Diagonal braces stiffen the corners of a steel robot gantry. This part gives the end of a brace something to bolt to on a column or roof beam.

1. It is joined for good to a flat side of a 150 mm square steel tube, 6 mm wall, 12 mm outer corner radius, and must not stand out past the tube's sides. On a column, a second such part sits at the same height on the adjoining side.
2. The brace ends in a plate 20 mm thick with four 11 mm holes on 196 × 128 mm, the long way along the tube. M10 × 35 screws come through it.
3. The tube is closed, so there is no access from behind.
4. The brace pushes and pulls with about 1 kN at 45°.
5. Braces must fit without filing.
6. 640 a year, for indoor use.

The tube's 6 mm wall would give an M10 thread only four turns, so the part supplies the depth. It is a 20 mm S235 plate: the screws pass 20 mm of brace plate and engage 15 mm, one and a half diameters, without reaching the tube. The load itself is small: 1,000 × cos 45° = 0.7 kN of pull over four screws.

The outline is 230 × 148 mm. That puts 17 mm of steel beyond the screw centres lengthwise and 10 mm across, and keeps the plate 1 mm inside each side of the tube. Its long edges lie over the tube's rounded corners, where the gap forms a groove for the weld. On a column the second pad covers one of these grooves down to a 2 mm slit. That edge is left unwelded, as a bead there would keep the second pad from lying flat; the other long edge and the two ends hold 0.7 kN with ease.

The plate is plasma cut and its edges are ground 0.5 mm. The four holes are drilled and tapped in a jig only after welding, so weld shrinkage cannot move them.

The part in FreeCAD (millimetres):

```python
"""Brace pad."""

import FreeCAD as App
import Part
from FreeCAD import Vector

DRESSED = 0.5  # cut edges are ground off before welding, for the hand and the paint
PAD_T = 20
BRACE_PAD, BRACE_BOLTS = (230, 148), (196, 128)
DOWN = Vector(0, 0, -1)


def grid_of(x, y=None):
    return [(a * x / 2, b * (y or x) / 2) for a, b in ((1, 1), (-1, 1), (-1, -1), (1, -1))]


def on_top(points, z):
    return [Vector(x, y, z) for x, y in points]


def drilled(body, places, d, depth):
    return body.cut([Part.makeCylinder(d / 2, depth, p, DOWN) for p in places])


def dress(body):
    """Breaks the cut edges at both ends along z."""
    levels = [e.CenterOfMass.z for e in body.Edges]
    low, high = min(levels), max(levels)
    ends = [e for e, z in zip(body.Edges, levels) if z < low + 1e-4 or z > high - 1e-4]
    return body.makeChamfer(DRESSED, ends)


size = BRACE_PAD
thickness = PAD_T
holes = grid_of(*BRACE_BOLTS)
d = 10

plate = Part.makeBox(*size, thickness, Vector(-size[0] / 2, -size[1] / 2, 0))
corners = [e for e in plate.Edges if abs(e.CenterOfMass.z - thickness / 2) < 1e-4]
plate = plate.makeFillet(4, corners)
plate = dress(plate)
plate = drilled(plate, on_top(holes, thickness), d, thickness)

result = plate
Part.show(result)
```
